Closes the tail electronics bay of a panel-washing drone against spray. Coordinates in mm: x across from the centre line, y rearward from the aircraft's centre, z up from the arm axes.
- The bay's roof plate has its top at z = 25.5 and reaches x = ±247 and y = 500. A soft foam strip 3 mm thick lies on it. At the sides and rear the strip overhangs the plate, so that its rim presses 0.7 mm into the cover's inner face; at the front it crosses the plate at y = 289 to 304. The floor plate's underside is at z = -25.5.
- Beams 45 mm square, centred on z = 0, leave at x = 0 rearward, and at (±251, 414) sideways, swept 11 degrees back. The side beams end at those points, and M5 button heads 2.75 mm high stand on all their faces, 8 and 28 mm in from the end. Rails 30 mm wide enter from the front at x = ±165.
- Posts with M4 threads stand at (±100, 504.5, -5.5), facing 18 degrees outward of rearward, and at (±100, 295, 42.5), facing forward. Their faces lean back 4 degrees.
- A lamp 8 mm across looks rearward at x = 58, z = -12.5.
- The battery well needs everything forward of y = 250.
- Sun, spray and rotor wash; 200 a year.

A light shell this size, 200 times a year, suits vacuum forming: one simple tool, where an injection mould would cost far more. I use ABS sheet with a co-extruded ASA cap on its outer side. The formed wall is 2 mm thick in all, so the sheet must start thicker, as forming stretches it. Bare ABS turns brittle in the sun and would miss the brief; the cap shields it, and the sheet forms on the same tool.

The skirt faces lean 4 degrees, like the posts, and the rear face 10, but for a recess round the tail beam, 140 mm wide and up to z = 38, which leans 3. So the shell lifts off its tool. Outer edges are rounded to 6 mm. The top is domed to z = 100, with radii of 330 mm along and 700 mm across, which stiffens the thin sheet and sheds water. A scoop runs down each side of the dome.

The skirt reaches z = -30, past the floor plate. Where beams and rails pass, a router cuts it back. The foam's top is at 28.5, so along the front, where the roof plate backs the foam, an edge at z = 27.5 squeezes it by 1 mm, a third of its thickness. Above the beams the plate stops about 2 mm short of the skirt, and the edge only laps the foam's overhanging rim, 0.7 mm deep. At z = 27.5 that lap would be just 1 mm high, and a notch cut 1 mm too high would open it. So the beam notches stop at z = 26.5, which doubles the lap to 2 mm and still clears the beams' screw heads by 1.25 mm. With no plate behind the rim, this is still the weakest stretch of the seal against spray. The beam notches are 52 mm wide, 3.5 mm clear of the beam on each side, but only about 1 mm clear of the screw heads on the side beams. Four 4.5 mm holes meet the posts, and a 10 mm hole lets the lamp show.

The model, in CadQuery:

```python
"""Tail cover: vacuum-formed ABS sheet with a co-extruded ASA cap on its outer side."""

import math
import cadquery as cq

WHEELBASE = 2200
REAR_SWEEP = 11
REAR_ARM, END_ARM = 715, 540  # from the beam's end to the rotor; nose and tail hang clear of the ground when folded
BEAM = 45
SHORT_BEAM = 150
RAIL_X = 165
RAIL_W = 30
PLATE_T = 3
COVER_WALL, COVER_EDGE, COVER_LOW, COVER_SILL, COVER_NOTCH = 2, 6, -30, 27.5, 52
BEAM_SILL = 26.5  # tops of the beam notches, lower than the front's sill: no plate backs the foam there, so the edge laps its rim by 2
NOSE_PANEL = (152, 38, 3)  # recess round the nose or tail arm: width, height of its brow, draft
TAIL_SKIRT = [(0, 290, 4), (176, 290, 4), (254, 380, 4), (238, 462, 4), (88, 510, 10), (0, 510, 4)]
TAIL_CROWN = (335, 100, 330, 700)  # y and height of the summit, radius along, radius across
TAIL_SHOULDER = [(130, 490, 40), (250, 385, 36), (176, 295, 52)]
TAIL_FLANK = [(118, 470, 60), (128, 330, 88), (166, 330, 52)]
COVER_SCREW_X = 100
POST_SCREW_Z = 17
TAIL_LIGHT_AT = (58, 486)
CLEAR = {3: 3.4, 4: 4.5, 5: 5.5}
Z = cq.Vector(0, 0, 1)


def sin(degrees):
    return math.sin(math.radians(degrees))


def cos(degrees):
    return math.cos(math.radians(degrees))


def tan(degrees):
    return math.tan(math.radians(degrees))


ARMS = [  # bearing, heading, length
    (150, 180 - REAR_SWEEP, REAR_ARM),
    (90, 90, END_ARM),
    (30, REAR_SWEEP, REAR_ARM),
]


def skirt_planes(skirt):
    """The faces of a cover's right half, looking outward."""
    planes = []
    for (x0, y0, draft), (x1, y1, _) in zip(skirt, skirt[1:]):
        along = cq.Vector(x1 - x0, y1 - y0, 0).normalized()
        planes.append(cq.Plane(cq.Vector(x0, y0, 0), along, along.cross(Z) * cos(draft) + Z * sin(draft)))
    return planes


def facet(points):
    a, b, c = (cq.Vector(*point) for point in points)
    normal = (b - a).cross(c - a)
    return cq.Plane(a, b - a, normal if normal.z > 0 else normal * -1)


def outside(plane, inset):
    """All that lies in front of a plane, once it is moved back by inset."""
    return cq.Workplane(plane).workplane(offset=-inset).rect(2000, 2000).extrude(1000)


def is_crease(edge, solid):
    """Whether two faces meet at an angle along the edge."""
    a, b = [face.normalAt(edge.positionAt(0.5)) for face in edge.ancestors(solid, "Face")]
    return a.getAngle(b) > math.radians(2)


def cover_form(inset, low):
    """The solid under the tail cover, inset from its outer skin and reaching down to low."""
    summit_y, summit_z, along, across = TAIL_CROWN
    shoulder, flank = facet(TAIL_SHOULDER), facet(TAIL_FLANK)

    # between the crown and the wing over each arm
    scoop = (
        cq.Workplane("XY")
        .box(270, 360, 160, centered=False)
        .translate((60, 200, 0))
        .intersect(outside(shoulder, inset))
        .intersect(outside(flank, inset))
    )
    scoop = (
        scoop.edges()
        .filter(lambda e: all(abs(f.toLocalCoords(e.Center()).z + inset) < 0.01 for f in (shoulder, flank)))
        .fillet(20 + inset)
    )

    def crown_height(y):
        return summit_z - along + math.sqrt((along - inset) ** 2 - (y - summit_y) ** 2)

    form = (
        cq.Workplane("YZ")
        .moveTo(220, -200)
        .lineTo(540, -200)
        .lineTo(540, crown_height(540))
        .threePointArc((summit_y, summit_z - inset), (220, crown_height(220)))
        .close()
        .revolve(60, (0, summit_z - across, 0), (1, summit_z - across, 0))
        .rotate((0, 0, summit_z - across), (0, 1, summit_z - across), -30)
        .intersect(outside(cq.Plane.XY(), -low))
    )
    for plane in skirt_planes(TAIL_SKIRT):
        side = outside(plane, inset)
        form = form.cut(side)
        if plane.zDir.x > 0.01:
            form = form.cut(side.mirror("YZ"))
    form = form.cut(scoop).cut(scoop.mirror("YZ"))
    solid = form.val()
    form = (
        form.edges()
        .filter(lambda e: e.Center().z > low + 1 and is_crease(e, solid))
        .fillet(COVER_EDGE - inset)
    )

    width, brow, draft = NOSE_PANEL
    _, end_y, end_draft = TAIL_SKIRT[4]
    face_y = end_y - brow * tan(end_draft)
    half = width / 2 - 6 + inset * tan(22.5)
    outline = (
        cq.Sketch()
        .polygon([(-half, 0), (half, 0), (half + 30, 30), (-half - 30, 30), (-half, 0)])
        .vertices()
        .fillet(3 + inset)
    )
    panel = (
        cq.Workplane(cq.Plane(cq.Vector(0, face_y - inset, brow), cq.Vector(1, 0, 0), cq.Vector(0, -sin(draft), cos(draft))))
        .workplane(offset=-120)
        .placeSketch(outline)
        .extrude(240)
    )
    return form.cut(panel)


shell = cover_form(0, COVER_LOW).cut(cover_form(COVER_WALL, COVER_LOW - 5))

# what is routed off the skirt up to the sill, where rails pass
shell = shell.cut(
    cq.Workplane("XY", origin=(0, TAIL_SKIRT[0][1], COVER_SILL))
    .rect(2 * RAIL_X + RAIL_W + 4, 60)
    .extrude(2 * COVER_LOW)
)

# what is routed off the skirt up to the beam sill, where beams pass
for bearing, heading, length in ARMS:
    rotor = cq.Vector(WHEELBASE / 2 * cos(bearing), WHEELBASE / 2 * sin(bearing), BEAM_SILL)
    shell = shell.cut(
        cq.Workplane(cq.Plane(rotor, cq.Vector(cos(heading), sin(heading), 0), Z))
        .center(20 - SHORT_BEAM / 2 - length, 0)
        .rect(SHORT_BEAM, COVER_NOTCH)
        .extrude(2 * COVER_LOW)
    )

# cover screws: two low at the outer end, two high at the inner
planes = skirt_planes(TAIL_SKIRT)
for plane, floor in ((planes[3], -BEAM / 2), (planes[0], BEAM / 2 + PLATE_T)):
    n, z = plane.zDir, floor + POST_SCREW_Z
    y = (n.dot(plane.origin) - COVER_WALL - n.x * COVER_SCREW_X - n.z * z) / n.y
    hole = (
        cq.Workplane(cq.Plane(cq.Vector(COVER_SCREW_X, y, z), plane.xDir, n))
        .workplane(offset=-2 * COVER_WALL)
        .circle(CLEAR[4] / 2)
        .extrude(4 * COVER_WALL)
    )
    shell = shell.cut(hole).cut(hole.mirror("YZ"))

# the tail light's window
shell = shell.cut(cq.Workplane("XZ", origin=(*TAIL_LIGHT_AT, 10 - BEAM / 2)).circle(10 / 2).extrude(-40))

result = shell
```
